This is a complete single-use, clear 384-well plate, read by visible light passing vertically through each well. Sizes are from the back left corner of its footprint, at bench level.

- Nests and readers: footprint 127.76 x 85.48 mm, top at 14.35 mm, unbroken flange 2.41 mm high projecting at least 1.27 mm.
- Lids and grippers: outline above the flange 122.5 to 124.5 by 80.5 to 82.3 mm.
- Pipetting heads: 24 x 16 wells at 4.5 mm, A1 at 12.13 and 8.99 mm, each holding at least 110 µl.
- Reader: flat window at least 2.5 mm across, 1.4 mm or more above the bench.
- Film seals on the top plane.
- Plates stack on each other, at most 0.4 mm of play a side, windows untouched.
- Spun at 2,000 g on the flange in a wet or dry carrier, 100 µl of 1.2 g/ml per well.
- Empty mass up to 80 g.
- Buffers, dilute ethanol and bleach; -20 to 60 °C.
- 1,000,000 a year.

Volume per well comes first. A rounded square, 3.7 mm at the mouth and 3.1 mm at the floor, holds 125 µl in 11.35 mm of depth; a round well of the same widths holds 103. Its 1.5° taper releases the core pin.

I injection-mould the plate in clear medical polystyrene, all in one, so no well has a joint to leak. Everything draws straight. Ejectors press on the solid posts where four wells meet, and their marks are sunk below the film.

In the spin the flange carries about 2.3 kN. A solid border would bring the mass to about 87 g, so a hollow channel surrounds the wells, bridged by a 1.5 mm deck and twelve full-depth ribs. Polystyrene is brittle, so the ribs are blended at their ends; the spin still needs testing.

A recess 1.1 mm deep inside the flange takes the plate below, and twelve lugs cut the play to 0.27 mm a side. The windows sit 0.6 mm above the landing faces, so they never touch.

The part in CadQuery (millimetres):

```python
"""Plate. Lying on its flange, with A1 at -x, +y; the origin is the centre of the footprint, at bench level."""

import math

import cadquery as cq

LENGTH, WIDTH, HEIGHT = 127.76, 85.48, 14.35
FLANGE_H, FLANGE_R = 2.41, 3.18
FLANGE_WALL = 1.4
SKIRT_L, SKIRT_W, SKIRT_R = 124.2, 81.9, 1.0  # where it meets the flange
CORNER_CUT = 6.0  # at A1 and P1
EDGE_R, TOP_R = 0.3, 0.6  # the top edge leads a lid or the next plate on
WALL, DECK = 1.5, 1.5
DRAFT, POCKET_DRAFT, LEAST_DRAFT = 1.5, 1.0, 0.5  # degrees a side
COLUMNS, ROWS, PITCH = 24, 16, 4.5
MOUTH, MOUTH_R = 3.7, 1.1  # round corners stop wicking
WINDOW, WINDOW_R = 3.1, 0.5  # the flat floor that the reader looks through
WELL_DEPTH, FLOOR = 11.35, 1.3
BLOCK_L, BLOCK_W, BLOCK_R = 109.2, 73.2, 1.2  # at its foot
RIM, RIM_DRAFT = 0.8, 20  # keeps the windows off a carrier's pad and the plate below
GATE_D, GATE_DEPTH = 2.2, 0.66  # a dimple of 118 degrees under the middle crossing, between four windows
RIB_T = 1.3  # at the lower edge, which runs flush from rim to flange
RIB_X = [n * PITCH for n in (-10, -4, 4, 10)]
RIB_Y = [n * PITCH for n in (-5, 5)]
POCKET_R, ROOT_R = 1.3, 1.0  # their blends into block and skirt, and into the deck
RECESS_DEPTH, LEAD_IN = 1.1, 0.2
LUG_R, LUG_PROUD, LUG_BLEND = 3.5, 0.4, 1.5
LUG_X, LUG_Y = (-51, -18, 18, 51), (-30, 30)
WELL_MARK_D = 1.4  # on every second crossing of the walls, both ways
END_MARKS, END_MARK_D, END_MARK_X, END_MARK_PITCH = 4, 3.8, 57.3, 21.8
SIDE_MARKS, SIDE_MARK_D, SIDE_MARK_Y, SIDE_MARK_PITCH = 3, 2.0, 38.2, 30.0
PANEL_L, PANEL_W = 5.0, 30.0
MARK_DEPTH, FAINT_DEPTH = 0.1, 0.05
TICK, BOLD_TICK, BOLD_EVERY = (1.5, 0.5), (2.4, 1.0), 4
TICK_DEPTH = 0.3
DECK_Z = HEIGHT - DECK
BLOCK_Z = HEIGHT - WELL_DEPTH - FLOOR
A1_X, A1_Y = -PITCH * (COLUMNS - 1) / 2, PITCH * (ROWS - 1) / 2


def rounded_rect(length, width, radius):
    """Rectangle with round corners."""
    return cq.Sketch().rect(length, width).vertices().fillet(radius).reset()


def skirt_outline(inset, radius):
    """Plan of the skirt, with its two cut corners, moved in by inset."""
    return (
        cq.Sketch()
        .rect(SKIRT_L - 2 * inset, SKIRT_W - 2 * inset)
        .vertices("<X")
        .chamfer(CORNER_CUT - inset * (2 - math.sqrt(2)))
        .reset()
        .vertices()
        .fillet(radius)
        .reset()
    )


def around(xs, ys, length, width):
    """Places on a rectangle, at xs on both long sides and ys on both short ones; their x points outward."""
    up = cq.Vector(0, 0, 1)
    return [
        cq.Location(cq.Vector(x, side * width / 2, 0), up, side * 90) for x in xs for side in (1, -1)
    ] + [
        cq.Location(cq.Vector(side * length / 2, y, 0), up, 90 - side * 90) for y in ys for side in (1, -1)
    ]


def level(part, z):
    """The flat faces of a part at height z."""
    return part.faces("|Z").filter(lambda face: abs(face.Center().z - z) < 0.01)


def well_room():
    """The inside of one well, from its mouth at z = 0 down to its window."""
    mouth = rounded_rect(MOUTH, MOUTH, MOUTH_R)
    window = rounded_rect(WINDOW, WINDOW, WINDOW_R)
    return (
        cq.Workplane()
        .placeSketch(mouth, window.moved(cq.Location(cq.Vector(0, 0, -WELL_DEPTH))))
        .loft(ruled=True)
    )


# Flange, skirt and deck
plate = (
    cq.Workplane()
    .placeSketch(rounded_rect(LENGTH, WIDTH, FLANGE_R))
    .extrude(FLANGE_H, taper=LEAST_DRAFT)
)
skirt = (
    cq.Workplane(origin=(0, 0, FLANGE_H))
    .placeSketch(skirt_outline(0, SKIRT_R))
    .extrude(HEIGHT - FLANGE_H, taper=DRAFT)
)
plate = plate.union(skirt)
plate = level(plate, HEIGHT).edges().fillet(TOP_R)
plate = level(plate, FLANGE_H).edges().fillet(EDGE_R)

# Stacking recess with its lugs and lead-in
lug_offset = LUG_R - LUG_PROUD - FLANGE_WALL
recess = (
    rounded_rect(LENGTH - 2 * FLANGE_WALL, WIDTH - 2 * FLANGE_WALL, FLANGE_R - FLANGE_WALL)
    .push(around(LUG_X, LUG_Y, LENGTH + 2 * lug_offset, WIDTH + 2 * lug_offset))
    .circle(LUG_R, mode="s")
    .reset()
    .vertices()
    .filter(lambda v: abs(v.X) < LUG_X[-1] + LUG_R or abs(v.Y) < LUG_Y[-1] + LUG_R)
    .fillet(LUG_BLEND)
    .reset()
)
plate = plate.cut(cq.Workplane().placeSketch(recess).extrude(RECESS_DEPTH, taper=DRAFT))
plate = level(plate, RECESS_DEPTH).edges().fillet(EDGE_R)
plate = plate.newObject(plate.faces("<Z").val().innerWires()).edges().chamfer(LEAD_IN)

# Twelve pockets under the deck leave the skirt, the well block and the ribs between them
pockets = (
    skirt_outline(WALL, POCKET_R)
    .face(rounded_rect(BLOCK_L, BLOCK_W, BLOCK_R), mode="s")
    .push(around(RIB_X, RIB_Y, BLOCK_L, BLOCK_W))
    .rect(SKIRT_L - BLOCK_L, RIB_T, mode="s")
    .reset()
    .vertices()
    .filter(lambda v: abs(v.X) < RIB_X[-1] + RIB_T or abs(v.Y) < RIB_Y[-1] + RIB_T)
    .fillet(POCKET_R)
    .reset()
)
plate = plate.cut(
    cq.Workplane(origin=(0, 0, RECESS_DEPTH))
    .placeSketch(pockets)
    .extrude(DECK_Z - RECESS_DEPTH, taper=POCKET_DRAFT)
)
plate = level(plate, DECK_Z).edges().fillet(ROOT_R)

# The windows and the gate's dimple lie sunk inside the block's rim
plate = plate.cut(
    cq.Workplane(origin=(0, 0, RECESS_DEPTH))
    .placeSketch(rounded_rect(BLOCK_L - 2 * RIM, BLOCK_W - 2 * RIM, BLOCK_R))
    .extrude(BLOCK_Z - RECESS_DEPTH, taper=RIM_DRAFT)
)
plate = level(plate, BLOCK_Z).edges().fillet(EDGE_R)
plate = plate.cut(
    cq.Workplane(obj=cq.Solid.makeCone(GATE_D / 2, 0, GATE_DEPTH, cq.Vector(0, 0, BLOCK_Z)))
)

# Marking panel and ejector marks
top = cq.Workplane(origin=(0, 0, HEIGHT))
plate = (
    plate.cut(top.pushPoints([(END_MARK_X, 0)]).rect(PANEL_L, PANEL_W).extrude(-FAINT_DEPTH))
    .cut(
        top.rarray(2 * PITCH, 2 * PITCH, COLUMNS // 2, ROWS // 2)
        .circle(WELL_MARK_D / 2)
        .extrude(-FAINT_DEPTH)
    )
    .cut(
        top.rarray(2 * END_MARK_X, END_MARK_PITCH, 2, END_MARKS)
        .circle(END_MARK_D / 2)
        .extrude(-MARK_DEPTH)
    )
    .cut(
        top.rarray(SIDE_MARK_PITCH, 2 * SIDE_MARK_Y, SIDE_MARKS, 2)
        .circle(SIDE_MARK_D / 2)
        .extrude(-MARK_DEPTH)
    )
)

# Index of rows and columns
index = cq.Sketch()
for row in range(ROWS):
    length, width = TICK if row % BOLD_EVERY else BOLD_TICK
    index.push([(-END_MARK_X, A1_Y - row * PITCH)]).rect(length, width).reset()
for column in range(COLUMNS):
    length, width = TICK if column % BOLD_EVERY else BOLD_TICK
    index.push([(A1_X + column * PITCH, SIDE_MARK_Y)]).rect(width, length).reset()
plate = plate.cut(top.placeSketch(index).extrude(-TICK_DEPTH))

# Wells
well = well_room().val()
plate = plate.cut(
    top.rarray(PITCH, PITCH, COLUMNS, ROWS).eachpoint(lambda place: well.moved(place))
)

result = plate
```
